Chips and coolant must be kept out of a junction box on a rotary table, whose door, 12 a year, is this part; it swings open about 100 degrees by hand. The box is 254 x 305 mm outside, with a flat rim round its mouth for a foam gasket, 3.5 mm thick as cut and 2.5 mm when squeezed. Measured from the mouth's centre and down from the rim's face, a 290 mm welded hinge has its pin 134 mm to the front and 12 mm down, and on the opposite side a bracket's face lies 14 mm down, with two M5 threads 140.5 mm from the centre and 75 mm either side of the middle.

A flat sheet would bow between hinge and screws and let the gasket leak, so the lid is a shallow tray. Its lips stiffen it on all four sides and hang 14 mm down over the box, which sheds coolant past the joint. At 261 x 312 mm outside, in 1.5 mm sheet, it clears the box by 2 mm all round.

The lip's depth sets the gasket. On the screw side a flange is folded outward at the lip's edge, 18 mm below the lid's face: 1.5 mm of sheet, 2.5 mm of gasket and 14 mm down to the bracket. The flange meets the bracket just as the foam reaches 2.5 mm, so tightening the screws harder can't crush it. Its two holes are 6 mm for M5, which allows for play in the hinge.

The lid is laser-cut and folded from one piece of DC01. Its corners are welded, then dressed and their points ground off, since it is opened by hand, and it is painted.

The part in FreeCAD (millimetres):

```python
"""Box lid, drawn face down: its outer face is z = 0 and z runs toward the box, whose rim lies at z = 4; x points to the front, where the hinge is."""

import math

import FreeCAD as App
import Part
from FreeCAD import Vector

SHEET_BREAK = 0.3  # chamfer on the open edges of sheet
SHEET, TAB, SEAM = 1.5, 17, 0.2  # covers and boxes; their screw flanges; the gap of a corner that is welded
BEND, RELIEF = 2 * SHEET, 2 * SHEET + 1  # outside radius of their bends; depth of a bend's relief
BLUNT = BEND + RELIEF  # so far back, along its three edges, the point of a welded corner is ground off
LID_W, LID_H, LID_LIP = 261, 312, 18
LID_BOLTS = [(-LID_W / 2 - 10, b * 75) for b in (-1, 1)]
LID_TAB = (-85, 85)
SHEET_HOLE = {5: 6, 6: 7}  # wider, for covers and shims
DOWN = Vector(0, 0, -1)


def block(xs, ys, zs):
    sizes = [abs(b - a) for a, b in (xs, ys, zs)]
    return Part.makeBox(*sizes, Vector(min(xs), min(ys), min(zs)))


def break_edges_at(piece, spots, size):
    """Chamfers the edge that lies nearest each spot."""
    edges = []
    for spot in spots:
        vertex = Part.Vertex(*spot)
        edges.append(min(piece.Edges, key=lambda e: e.distToShape(vertex)[0]))
    return piece.makeChamfer(size, edges)


def folded(section, start, end):
    """A bent strip along y: section holds x and z of its corners; a third number rounds that square corner."""
    spots = [Vector(corner[0], start, corner[1]) for corner in section]
    edges, ends = [], []
    for i, (spot, corner) in enumerate(zip(spots, section)):
        if len(corner) > 2:
            before = (spots[i - 1] - spot).normalize() * corner[2]
            after = (spots[(i + 1) % len(spots)] - spot).normalize() * corner[2]
            middle = spot + (before + after) * (1 - math.sqrt(0.5))
            edges.append(Part.Arc(spot + before, middle, spot + after).toShape())
            ends.append((spot + before, spot + after))
        else:
            ends.append((spot, spot))
    for a, b in zip(ends, ends[1:] + ends[:1]):
        edges.append(Part.LineSegment(a[1], b[0]).toShape())
    wire = Part.Wire(Part.sortEdges(edges)[0])
    return Part.Face(wire).extrude(Vector(0, end - start, 0))


def channel(half, depth):
    inner = half - SHEET
    return [
        (-half, depth), (-half, 0, BEND), (half, 0, BEND), (half, depth),
        (inner, depth), (inner, SHEET, SHEET), (-inner, SHEET, SHEET), (-inner, depth),
    ]


def pan(width, height, depth, tab_span):
    """A folded tray, its floor's outside on z = 0, with closed corners; its low x side ends in a screw flange."""
    x, y = width / 2, height / 2
    tray = folded(channel(x, depth), BEND - y, y - BEND)
    walls = [folded(channel(y, depth), BEND - x, x - BEND).rotated(Vector(0, 0, 0), Vector(0, 0, 1), 90)]
    for side in (-1, 1):
        walls.append(block((side * x, side * (x - SHEET)), (SHEET + SEAM - y, y - SHEET - SEAM), (RELIEF, depth)))
        walls.append(block((-x, x), (side * y, side * (y - SHEET)), (RELIEF, depth)))
    tray = tray.multiFuse(walls).removeSplitter()

    tray = tray.cut(block((-x, SHEET - x), (tab_span[0] - SHEET, tab_span[1] + SHEET), (depth - RELIEF, depth)))
    for end in (tab_span[0] - SHEET / 2, tab_span[1] + SHEET / 2):
        tray = tray.cut(Part.makeCylinder(SHEET / 2, SHEET, Vector(-x, end, depth - RELIEF), Vector(1, 0, 0)))
    flange = [
        (-x - TAB, depth - SHEET), (-x, depth - SHEET, SHEET), (-x, depth - RELIEF),
        (SHEET - x, depth - RELIEF), (SHEET - x, depth, BEND), (-x - TAB, depth),
    ]
    return tray.fuse(folded(flange, *tab_span)).removeSplitter()


def pan_corners(width, height, depth):
    return [(a * width / 2, b * height / 2, (RELIEF + depth) / 2) for a in (-1, 1) for b in (-1, 1)]


def blunt_corners(piece, width, height):
    """Grinds the points off a tray's corners, where two bends meet."""
    for a in (-1, 1):
        for b in (-1, 1):
            # distances inwards from the corner, along x, y and z
            reach = [(3 * BLUNT, -BLUNT, -BLUNT), (-BLUNT, 3 * BLUNT, -BLUNT), (-BLUNT, -BLUNT, 3 * BLUNT)]
            points = [Vector(a * (width / 2 - u), b * (height / 2 - v), w) for u, v, w in reach]
            triangle = Part.Face(Part.makePolygon(points + points[:1]))
            piece = piece.cut(triangle.extrude(Vector(a, b, -1) * BLUNT))
    return piece


def pan_rim(width, height, depth):
    return [(side * x, side * y, depth) for x, y in ((width / 2, 0), (0, height / 2)) for side in (-1, 1)]


def folded_box_lid():
    piece = pan(LID_W, LID_H, LID_LIP, LID_TAB)
    for x, y in LID_BOLTS:
        piece = piece.cut(Part.makeCylinder(SHEET_HOLE[5] / 2, SHEET, Vector(x, y, LID_LIP), DOWN))
    return piece.removeSplitter()


screwed_side = [(-LID_W / 2, side * (LID_H / 2 - TAB), LID_LIP) for side in (-1, 1)] + [(-LID_W / 2 - TAB, 0, LID_LIP - SHEET)]
piece = folded_box_lid()
piece = break_edges_at(piece, screwed_side + pan_rim(LID_W, LID_H, LID_LIP)[1:] + pan_corners(LID_W, LID_H, LID_LIP), SHEET_BREAK)
piece = blunt_corners(piece, LID_W, LID_H)

result = piece.removeSplitter()
Part.show(result)
```
